At each end of a robot track, something has to hold the rubber buffer and also clamp the end of the steel strip that covers the beam's slot.

Datum: the middle of the beam's top face, at the beam's end; y points outward.
- The end housing continues the beam's top face outward, 100 mm wide, with two M5 threads at x ±33, y 10.
- The strip, 52 × 0.25 mm, lies on that face and runs out to y 20.
- The buffer is 40 mm across, with an M8 stud 16 mm long. It points inward, its axis 22.5 mm above the face and its foot at y −15.

Worst case: 75 kg arrives at 1 m/s with the drive off and must stop in 33 mm, a peak of about 2.3 kN. The strip's tension is reset with the block in place. 2,000 a year.

One solid block does both jobs: 6061-T6 flat bar, sawn to 100 mm, then milled underneath for the strip, drilled, tapped and anodised. It is 45 mm high, so the buffer's axis sits at half height.

The block stands 20 mm deep on the housing, and a further 15 mm reaches inward over the beam. The buffer's thread is 18 mm deep and its core drill goes 20.5 mm, which would break through a block only 20 mm deep.

The blow of 2.3 kN at 22.5 mm tips the block about its outer edge, 10 mm from the screws. That pulls 2.3 × 22.5 / 10 / 2 = 2.6 kN on each M5 screw. Their heads are sunk 12.5 mm.

A relief 53 mm wide and 0.4 mm deep underneath lets the block sit on the housing, not on the strip. At 0.25 mm, exactly the strip's thickness, it would leave no play, and a strip slightly thick or a relief slightly shallow would get the strip nipped. The 0.4 mm leaves 0.15 mm. Two M5 set screws, 22 mm apart and reached from above, press the strip down, so with that play it can be re-tensioned without lifting the block.

The part in CadQuery (millimetres):

```python
"""Stop block. Clamps the cover strip's end, and carries the buffer, which can give 33 mm before metal meets."""

import cadquery as cq

BEAM_W = 100
STRIP_W = 52
STRIP_T = 0.25
STRIP_PLAY = 0.15  # over the strip, so that the block doesn't nip it
STOP_H = 45
STOP_T = 20
STOP_NOSE = 15
STOP_HOLES = 66
STOP_SEAT = 12.5
PITCH = {2.5: 0.45, 3: 0.5, 4: 0.7, 5: 0.8, 6: 1, 8: 1.25, 10: 1.5}

base = cq.Workplane("XY", origin=(0, (STOP_T - STOP_NOSE) / 2, 0))
strip = base.box(STRIP_W + 1, STOP_T + STOP_NOSE, STRIP_T + STRIP_PLAY, centered=(True, True, False))

result = (
    base.box(BEAM_W, STOP_T + STOP_NOSE, STOP_H, centered=(True, True, False))
    .cut(strip)
    .faces(">Z")
    .workplane(origin=(0, STOP_T / 2, STOP_H))
    .pushPoints([(-STOP_HOLES / 2, 0), (STOP_HOLES / 2, 0)])
    .cboreHole(5.5, 9.5, STOP_SEAT)
    # A blind thread, its core drilled two pitches deeper.
    .faces("<Y")
    .workplane(origin=(0, -STOP_NOSE, STOP_H / 2))
    .cboreHole(8 - PITCH[8], 8, 18, depth=18 + 2 * PITCH[8])
    .faces(">Z")
    .workplane(origin=(0, STOP_T / 2, STOP_H))
    .pushPoints([(-11, 0), (11, 0)])
    .cboreHole(5, 5.5, STOP_H - 10 - STRIP_T)
)
```
